A robot's welding cable passes through its forearm. This part gives it a smooth way of its own, apart from the motor leads beside it.

- Datum: the forearm's roll axis; x forward from above the elbow's pivot, z up.
- Cable: 18 mm thick, with crimped ends of 22 mm that are pulled through from the front. It bends as it leaves at the front.
- Front fixing: a wall from x = 393 to 415 with a 33 mm hole centred at z = -2, and M4 threads in its front face at y = ±26, z = -2. The part goes in from this side, before the motors are fitted.
- Rear support: a fixed cradle of 28.5 mm bore on the axis, x = 44 to 64. The part turns ±180° in it with the forearm.
- From x = 43 to 200 it runs inside a fixed 43 mm tube, and leads of up to 6.5 mm share that space.
- Two motors cross above it from x = 280 to 390, with their undersides at z = 11.
- Quantity: 200 a year.

The cable's 22 mm ends set the bore at 25 mm. The cradle sets the outside at 28, which leaves a 1.5 mm wall and a 7.5 mm ring for the leads.

A straight tube on the axis would reach z = 14 and hit the motors at 11. So the tube dips by 4 mm between x = 205 and 250, and its top then lies at z = 10. The slope is about 5°, which the cable's stiff ends can follow.

It must still go in through the front wall. Its two axes together cover z = -18 to 14, which is 32 mm centred at -2, so it passes the 33 mm hole. A 32.7 mm collar then fills that hole and centres the tube.

Bent pipe would need a separate flange and collar. Printed in PA12 powder it is one insulating piece, 380 mm long, without a tool.

- The flange is 5 mm thick, for two M4 screws.
- The front mouth is rounded by 5 mm, because the cable bends there.
- The rear tip is tapered outside, so it finds the cradle.

The part in build123d (millimetres):

```python
"""Cable liner."""

import math
from build123d import *

CLEAR = {3: 3.4, 4: 4.5, 5: 5.5, 6: 6.6, 8: 9, 10: 11, 12: 13.5, 16: 18}  # ISO 273, medium
FORK_X = 415
LINER, LINER_X, LINER_JOG, LINER_Z = (28, 25), 40, (205, 250), -4  # parts the welding cable from the motor leads, and dips under the two motors
LINER_HOLE = 33
LINER_FLANGE_T = 5
LINER_PITCH = 52
CUT = Mode.SUBTRACT
PLANES = {"X": Plane.YZ, "Y": Plane.XZ, "Z": Plane.XY}
WAYS = {"X": Vector(1, 0, 0), "Y": Vector(0, 1, 0), "Z": Vector(0, 0, 1)}


def corners(w, h, at=(0, 0)):
    return [(at[0] + a * w / 2, at[1] + b * h / 2) for a, b in ((-1, -1), (1, -1), (1, 1), (-1, 1))]


def row(count, pitch):
    return [(k - (count - 1) / 2) * pitch for k in range(count)]


def spot(axis, level, at=(0, 0)):
    return PLANES[axis].from_local_coords(tuple(at)) + WAYS[axis] * level


def outline(points, r=0):
    """A polygon with rounded corners; a third number gives a corner its own radius."""
    runs = []
    for before, here, after in zip(points[-1:] + points[:-1], points, points[1:] + points[:1]):
        p, radius = Vector(*here[:2]), here[2] if len(here) > 2 else r
        a, b = (Vector(*before[:2]) - p).normalized(), (Vector(*after[:2]) - p).normalized()
        half = math.radians(a.get_angle(b)) / 2
        runs.append((p + a * (radius / math.tan(half)), p + (a + b).normalized() * (radius / math.sin(half) - radius), p + b * (radius / math.tan(half))))
    edges = []
    for run, following in zip(runs, runs[1:] + runs[:1]):
        edges += [Edge.make_three_point_arc(*run)] if (run[0] - run[2]).length > 1e-6 else []
        edges += [Edge.make_line(run[2], following[0])] if (run[2] - following[0]).length > 1e-6 else []
    return upward(Face(Wire(edges)))


def upward(face):
    return face if face.normal_at().Z > 0 else -face


def rect(w, h, r=0, at=(0, 0)):
    return outline(corners(w, h, at), r)


def disc(d, at=(0, 0)):
    return Face(Wire.make_circle(d / 2, Plane(origin=at)))


def laid_at(axis, level, sketch):
    return Pos(WAYS[axis] * level) * (PLANES[axis] * sketch)


def pad(axis, sketch, start, end, mode=Mode.ADD):
    extrude(laid_at(axis, start, sketch), amount=abs(end - start), dir=WAYS[axis] * math.copysign(1, end - start), mode=mode)


def blend(axis, sections, mode=Mode.ADD, ruled=True):
    loft([laid_at(axis, level, sketch) for level, sketch in sections], ruled=ruled, mode=mode)


def spun(axis, profile, at=(0, 0), mode=Mode.ADD):
    """A revolve of (diameter, level) or (diameter, level, corner radius)."""
    plane = Plane(spot(axis, 0, at), PLANES[axis].x_dir, PLANES[axis].x_dir.cross(WAYS[axis]))
    revolve(plane * outline([(p[0] / 2, *p[1:]) for p in profile]), Axis(plane.origin, WAYS[axis]), mode=mode)


def bell_mouth(d, r, level, sign):
    """The start of a bore's profile, where its mouth in a face that looks that way is rounded."""
    return [(0, level + sign), (d + 2 * r + 1, level + sign), (d + 2 * r + 1, level), (d, level, r)]


LINER_HOLE_AT, LINER_SCREWS = (0, LINER_Z / 2), [(y, LINER_Z / 2) for y in row(2, LINER_PITCH)]


def pierced(sketch, d, places):
    return sketch - [disc(d, at) for at in places]


(od, bore_d), face, mouth = LINER, FORK_X + LINER_FLANGE_T, (0, LINER_Z)
run = lambda d: [(LINER_X + 2, disc(d)), (LINER_JOG[0], disc(d)), (LINER_JOG[1], disc(d, mouth)), (face, disc(d, mouth))]
with BuildPart() as liner:  # goes in from the front
    blend("X", [(LINER_X, disc(od - 0.8)), *run(od)])
    spun("X", [(0, FORK_X - 12), (LINER_HOLE - 2, FORK_X - 12), (LINER_HOLE - 0.3, FORK_X - 10), (LINER_HOLE - 0.3, FORK_X), (0, FORK_X)], LINER_HOLE_AT)
    pad("X", pierced(rect(LINER_PITCH + 12, LINER_HOLE + 9, 12, LINER_HOLE_AT), CLEAR[4], LINER_SCREWS), FORK_X, face)
    blend("X", [(LINER_X, disc(bore_d + 0.6)), *run(bore_d)], CUT)
    spun("X", [*bell_mouth(bore_d, LINER_FLANGE_T, face, 1), (bore_d, FORK_X - 1), (0, FORK_X - 1)], mouth, CUT)

result = liner.part
```
